A hollow crossbeam is open at the rear, where it holds a stepper motor and low-voltage cables. This part closes it and must come off for service. 200 a year, indoors.

Datum: centre of the beam's rear face, seen in the beam's own length and height.
- The beam is 118 mm high and stands between two posts 770 mm apart.
- M3 threads in the beam: 52 mm above and below the middle, at ±120 and ±360 mm along it.
- The motor, 56.4 mm square, is centred at +296 mm and ends 4 mm inside the rear face; its heat must get out.
- Nothing is carried on the part, and fingers must stay out.

With no load to carry, a flat sheet does the job. I take 5052-H32 aluminium, 1.5 mm thick, cut by laser and anodised. There is nothing to fold, as the beam's own flanges hold it flat along both edges.

It is 118 mm high like the beam and 769.4 mm long, so 0.3 mm stays free at each post and the sheet lifts straight off. Eight 3.4 mm holes match the M3 threads.

The motor's heat leaves through seven upright slots, 60 × 4 mm and 12 mm apart, centred at +246 mm. They start over the motor's inner edge and run on beside it, where air can pass. A 4 mm slot keeps fingers out, and the 8 mm strips between the slots keep the sheet stiff.

CAD program (FreeCAD, mm):

```python
"""Beam back, drawn flat: x runs along the beam's height, y along its length."""

import FreeCAD as App
import Part
from FreeCAD import Vector

CLEAR = {3: 3.4, 4: 4.5, 5: 5.5, 6: 6.6, 8: 9}
BASE_W = 770
SHEET_T = 1.5
PULLEY_Y = 296
BEAM_H = 118
BACK_SCREWS = [(s * 52, y) for s in (-1, 1) for y in (-360, -120, 120, 360)]


def slot(length, width, x, y):
    r = width / 2
    h = length / 2 - r
    edges = [
        Part.LineSegment(Vector(x - h, y - r, 0), Vector(x + h, y - r, 0)).toShape(),
        Part.Arc(Vector(x + h, y - r, 0), Vector(x + h + r, y, 0), Vector(x + h, y + r, 0)).toShape(),
        Part.LineSegment(Vector(x + h, y + r, 0), Vector(x - h, y + r, 0)).toShape(),
        Part.Arc(Vector(x - h, y + r, 0), Vector(x - h - r, y, 0), Vector(x - h, y - r, 0)).toShape(),
    ]
    return Part.Face(Part.Wire(edges)).extrude(Vector(0, 0, SHEET_T))


length = BASE_W - 0.6
back = Part.makeBox(BEAM_H, length, SHEET_T, Vector(-BEAM_H / 2, -length / 2, 0))
corners = [e for e in back.Edges if abs(e.CenterOfMass.z - SHEET_T / 2) < 1e-6]
back = back.makeFillet(1.5, corners)

cuts = [Part.makeCylinder(CLEAR[3] / 2, SHEET_T, Vector(x, y, 0)) for x, y in BACK_SCREWS]
cuts += [slot(60, 4, 0, PULLEY_Y - 50 + i * 12) for i in range(-3, 4)]  # vents by the motor
back = back.cut(cuts)

result = back
Part.show(result)
```
